Two of these sit on the lever shaft of a tobacco press and push its links, so 100,000 are needed a year.

All positions are in mm from the shaft's axis, seen from the side with the press shut and its front to the left:
- Shaft: 8 square, 1 mm corners, sides level and upright.
- Link pivot: a rivet with a 3 mm tail, 11.6 left and 2.9 down.
- Switch: at this position the crank's lower edge must hold a button down at 11.6 left, 7.9 down.
- Opening turns the crank 90° clockwise. It must then stop against a flat floor 5.7 below the axis. The floor begins 9 to the right of the axis; from there to 20 left of the axis it is open, and the crank may dip into the opening.

Packing puts up to 1 N m on each crank. If the user keeps pulling on the open lever, one crank may take 8.4 N m at the stop. The room is dry.

It is flat, carries real torque and is needed in pairs, so it is a stamping: 2 mm C45, zinc plated. The square hole is 8.1 mm and passes the torque without a key or weld. At least 3.2 mm of metal stays round it, more than one and a half thicknesses, so the punch doesn't tear the edge.

The nose is rounded about the rivet hole. Its underside lies 5 mm below the hole's centre, exactly at the switch button, so no separate trigger is needed.

A tail stands up above the shaft, with a flat face 5.7 mm to the rear. After 90° of turn that face lies on the floor and stops the lever. It bears about 10 mm from the axis, so 8.4 N m becomes some 840 N. At the tail's root, nearly 7 mm wide, that bends the steel to about 160 MPa.

The part in FreeCAD (millimetres):

```python
"""Crank."""

from math import cos, radians, sin, tan

import FreeCAD as App
import Part
from FreeCAD import Vector

AXIS_Z = 71
CHAMBER_H = 7.4
FLOOR = AXIS_Z - CHAMBER_H / 2
SHAFT_Z = 73
SHAFT_CORNER = 1
SQUARE_HOLE = 8.1
CRANK_L = 12
CRANK_T = 2
CRANK_NOSE = 5
CRANK_HUB = 7.3
CRANK_REST = -14
TAIL_D = 3

KNEE = Vector(-CRANK_L * cos(radians(CRANK_REST)), CRANK_L * sin(radians(CRANK_REST)), 0)
LANDING = SHAFT_Z - FLOOR  # the crank's tail lands on the frame with the lever open
CRANK = [(KNEE.x - CRANK_NOSE, KNEE.y - CRANK_NOSE, 4.9), (CRANK_HUB, KNEE.y - CRANK_NOSE, 4.5), (CRANK_HUB, 5.8, 3), (LANDING, 8, 2),
         (LANDING, 13, 1.2), (1.2, 13, 1.5), (-1.5, CRANK_HUB, 2), (-5.5, CRANK_HUB, 3.5), (-9.5, KNEE.y + CRANK_NOSE, 3),
         (KNEE.x - CRANK_NOSE, KNEE.y + CRANK_NOSE, 4.9)]


def outline(corners):
    """A face from corners (x, y, radius)."""
    points = [Vector(x, y, 0) for x, y, r in corners]
    arcs = []
    for i, (x, y, r) in enumerate(corners):
        corner = points[i]
        back = (points[i - 1] - corner).normalize()
        ahead = (points[(i + 1) % len(points)] - corner).normalize()
        half = back.getAngle(ahead) / 2
        reach = r / tan(half)
        middle = corner + (back + ahead).normalize() * (r / sin(half) - r)
        arcs.append((corner + back * reach, middle, corner + ahead * reach))
    edges = []
    for i, (start, middle, end) in enumerate(arcs):
        edges.append(Part.Arc(start, middle, end).toShape())
        edges.append(Part.LineSegment(end, arcs[(i + 1) % len(arcs)][0]).toShape())
    return Part.Face(Part.Wire(edges))


square = Part.makeBox(SQUARE_HOLE, SQUARE_HOLE, CRANK_T, Vector(-SQUARE_HOLE / 2, -SQUARE_HOLE / 2, 0))
square = square.makeFillet(SHAFT_CORNER, [e for e in square.Edges if e.BoundBox.ZLength > CRANK_T / 2])

pin_hole = Part.makeCylinder((TAIL_D + 0.1) / 2, CRANK_T, KNEE)

crank = outline(CRANK).extrude(Vector(0, 0, CRANK_T)).cut(pin_hole).cut(square)

result = crank
Part.show(result)
```
